- Ties two neighbouring legs of a robot's square steel stand; four make the upper ring and four the lower.
- Legs: 150 mm square, with corners rounded to 12 mm and 440 mm between their facing sides.
- The beam's outer face must lie flush with the legs' outer faces, because flat corner plates bridge the two.
- Worst load: an overrun of the robot twists the stand with about 40 kN m, which bends each end of a beam with up to 5 kN m in the plane of its side.
- Indoors, painted with the stand.
- 2,400 a year.

A tie that is bent at both ends wants depth and a closed section, so I take square box section in S235, which welds straight to the legs. At 140 mm it is 10 mm narrower than the leg, which leaves a ledge for the weld along the inner side while the outer faces stay flush. On the outer side the beam's square end meets the leg's round corner, which leaves a groove 12 mm wide at the face and about 2 mm at the inside of the wall. It is filled with weld, and ground flush where a corner plate will lie.

With a 5 mm wall the section modulus is about 113,000 mm³. The worst moment gives 5,000,000 / 113,000 = 44 MPa, far below the steel's 235 MPa.

Two square saw cuts, 440 mm apart, make the piece. Once both ends are welded shut, the air inside would expand with the heat and blow through the last of the seam. A 6.6 mm vent at mid-length, through one wall only, lets it out.

CAD program (CadQuery, mm):

```python
"""Beam."""

import cadquery as cq

PEDESTAL_W = 740
LEG = 150
BEAM = 140
BEAM_WALL = 5
BEAM_LENGTH = PEDESTAL_W - 2 * LEG


def box_tube(side, wall, length):
    bore = side - 2 * wall
    tube = cq.Workplane("XY").box(side, side, length).edges("|Z").fillet(2 * wall)
    return tube.cut(cq.Workplane("XY").box(bore, bore, length).edges("|Z").fillet(wall))


beam = box_tube(BEAM, BEAM_WALL, BEAM_LENGTH)
vent = cq.Workplane("XZ", origin=(0, -BEAM / 2, 0)).circle(6.6 / 2).extrude(-2 * BEAM_WALL)
beam = beam.cut(vent)  # vent for welding

result = beam
```
